Two 150 W motors drive the wrist of a robot arm, and each needs a mount that can shift it ±1.5 mm along the arm to tension a belt. The only support is a cast web 14 mm wide whose middle lies 30.5 mm behind the motor's axis, with M4 threads 11 mm to either side. At one of the two motors an air fitting, 8 mm in diameter, points at the mount's edge: its axis lies 24.5 mm behind the motor's and 4.5 mm above the web's face, and its end is 17.45 mm to the side of the motor's axis. The motor is 40 mm square. It has a 30 mm pilot, 2 mm high, and two M3 threads at opposite corners on a 46 mm circle. Its belt pulls forward with up to 100 N, 15 mm above the web's face. That makes 1600 mounts a year, working under a closed cover.

With support on one side only, the motor hangs from its mount like a bracket, so bending sets the thickness. The belt's moment is 100 N × 15 mm = 1500 N mm. Beside the pilot's hole the plate is only 10.7 mm wide in all and 3.04 mm thick, a section modulus of 16.5 mm³. Even if that section carried the whole moment it would see 91 MPa, well below the 235 MPa at which S235 steel yields.

The outline is laser cut, 57.5 × 41 mm, little wider than the motor, and ends 0.5 mm short of the web's rear edge. One rear corner is stepped in by 3.5 mm, which leaves 0.45 mm to the air fitting at mid-travel. It reaches far enough forward to leave 0.4 mm at the end of the rearward travel too. With a step 1.5 mm shorter, the sloping end would run into the fitting in the last 0.3 mm of that travel, by 0.2 mm at the end.

A 30.3 mm hole takes the pilot, and two 3.4 mm holes take the motor's screws. The fixing slots are 4.5 mm wide with 3 mm between end centres, so the motor slides by the ±1.5 mm asked for, beside the air fitting too. It starts 3.5 mm from the web and doesn't touch it at the end of that travel.

The part in CadQuery (millimetres):

```python
"""Small motor plate."""

import cadquery as cq

CLEAR = {3: 3.4, 4: 4.5, 5: 5.5, 6: 6.6, 8: 9, 10: 11}

MOTOR_PILOT, MOTOR_BOLTS, MOTOR_SCREW = 30, 46, 3
SMALL_PLATE_SCREWS, SMALL_PLATE_THICK = [(-30.5, -11), (-30.5, 11)], 3.04
SMALL_PLATE_TRAVEL = 3

SMALL_PLATE_EDGE = [(20.5, -20.5), (20.5, 20.5), (-37, 20.5), (-37, -17), (-18.5, -17), (-14.5, -20.5)]  # the step clears the air fitting over the whole travel

plate = (
    cq.Workplane("XY")
    .polyline(SMALL_PLATE_EDGE)
    .close()
    .extrude(SMALL_PLATE_THICK)
    .edges("|Z")
    .edges("not (<X or >X)")
    .fillet(3)
    .edges("|Z")
    .edges("<X or >X")
    .fillet(3.5)
)

result = (
    plate.faces(">Z")
    .workplane(origin=(0, 0, 0))
    .hole(MOTOR_PILOT + 0.3)
    .polarArray(MOTOR_BOLTS / 2, 135, 360, 2)
    .hole(CLEAR[MOTOR_SCREW])
    .pushPoints(SMALL_PLATE_SCREWS)
    .slot2D(SMALL_PLATE_TRAVEL + CLEAR[4], CLEAR[4])  # slots along the belt
    .cutThruAll()
)
```
